The cable space round our robot's base is enclosed by a conical sheet jacket that leaves a 60 degree gap at the rear. We need the piece that closes this gap and lets six cables in.

Datum: the robot's vertical axis, heights from the floor. The jacket's outside has radius 445 mm at height 104, falling evenly to 427 at 535. It has M6 nuts 33 degrees to each side of the rear centre line, at heights 155, 335 and 515. The cables pass in rubber grommets, each for a 40 mm hole, at 56 mm left, centre and 56 mm right, at heights 175 and 235.

It carries no load beyond the cables' own push. Fitters reach past its edges by hand. Splash and dust, up to 55 °C. 400 a year.

A cone segment laid on the jacket's outside closes the gap with one simple lap. It spans 36 degrees to each side of the rear, so it covers each jacket edge by 6 degrees, about 46 mm. The nuts at 33 degrees sit in the middle of that lap.

It is 2 mm DC01 steel, laser-cut flat with all its holes and then rolled; at 400 a year that needs no press tool. The height runs from 104 to 535 mm, like the jacket's. Six 8 mm holes give the M6 screws 1 mm of play to each side, which takes up rolling errors. An M6 cap head is only 10 mm across, so with that play used up it would have no overlap left on one side of the hole. Each screw therefore has a large washer, 6.4 x 18 x 1.6 mm, under its head, which still overlaps the plate by 3.8 mm there. Six 40 mm holes take the grommets.

The four long upright edges are rounded to 0.5 mm, because hands and cables pass them. So are the curved top and bottom edges and the corners: the laser leaves them sharp, and hands that lift the plate or reach over it meet them too. That is handwork after cutting: the edges are brushed all round before painting.

CAD program (CadQuery, mm):

```python
"""Jacket plate."""

import math
import cadquery as cq

LEDGE_Z = 104
JACKET_R, JACKET_TOP_R, JACKET_TOP, JACKET_SHEET = 443, 425, 535, 2
JACKET_BREAK = 0.5  # hands meet the edges on all sides, which are brushed round before painting
JACKET_LEAN = math.degrees(math.atan2(JACKET_R - JACKET_TOP_R, JACKET_TOP - LEDGE_Z))
JACKET_WRAP = 150
JACKET_LAP = 6
PLINTH_Z = 130
HARNESSES = [(25, 25, 12, -56, 45), (25, -4, 12, 0, 45), (16, -29, 12, 56, 45), (20, -25, -14, 56, 105), (20, 0, -14, 0, 105), (20, 25, -14, -56, 105)]
BOX_GLANDS = [(y, rise) for d, lane, layer, y, rise in HARNESSES]
GROMMET_HOLE = 40


def jacket_radius(z):
    return JACKET_R - (z - LEDGE_Z) * math.tan(math.radians(JACKET_LEAN))


def on_jacket(angle, z, layers):
    """The plane that touches the jacket, so many sheets out from its inside."""
    turn, lean = math.radians(angle), math.radians(JACKET_LEAN)
    r = jacket_radius(z)
    normal = cq.Vector(math.cos(lean) * math.cos(turn), math.cos(lean) * math.sin(turn), math.sin(lean))
    origin = cq.Vector(r * math.cos(turn), r * math.sin(turn), z) + normal * (layers * JACKET_SHEET)
    return cq.Plane(origin, cq.Vector(-math.sin(turn), math.cos(turn), 0), normal)


JACKET_SEAMS = [(180 + side * (180 - JACKET_WRAP + JACKET_LAP / 2), z) for side in (-1, 1) for z in (155, 335, 515)]
PORTS = [(180 - math.degrees(math.asin(y / (jacket_radius(PLINTH_Z + z) + 2 * JACKET_SHEET))), PLINTH_Z + z) for y, z in BOX_GLANDS]
JACKET_PLATE = 1, 180, 180 - JACKET_WRAP + JACKET_LAP, [*[(*spot, 8) for spot in JACKET_SEAMS], *[(*spot, GROMMET_HOLE) for spot in PORTS]]  # large washers cover the screws' wide holes


def rolled_shell(layer, middle, wrap, holes):
    edge = [on_jacket(0, z, layer + out).origin for z, out in ((LEDGE_Z, 0), (LEDGE_Z, 1), (JACKET_TOP, 1), (JACKET_TOP, 0))]
    shell = (
        cq.Workplane("XZ")
        .polyline([(point.x, point.z) for point in edge])
        .close()
        .revolve(2 * wrap, (0, 0), (0, 1))
        .rotate((0, 0, 0), (0, 0, 1), middle - wrap)
        .edges()
        .fillet(JACKET_BREAK)
    )
    for angle, z, d in holes:
        shell = shell.cut(cq.Workplane(on_jacket(angle, z, layer)).circle(d / 2).extrude(2 * JACKET_SHEET, both=True))
    return shell


result = rolled_shell(*JACKET_PLATE)
```
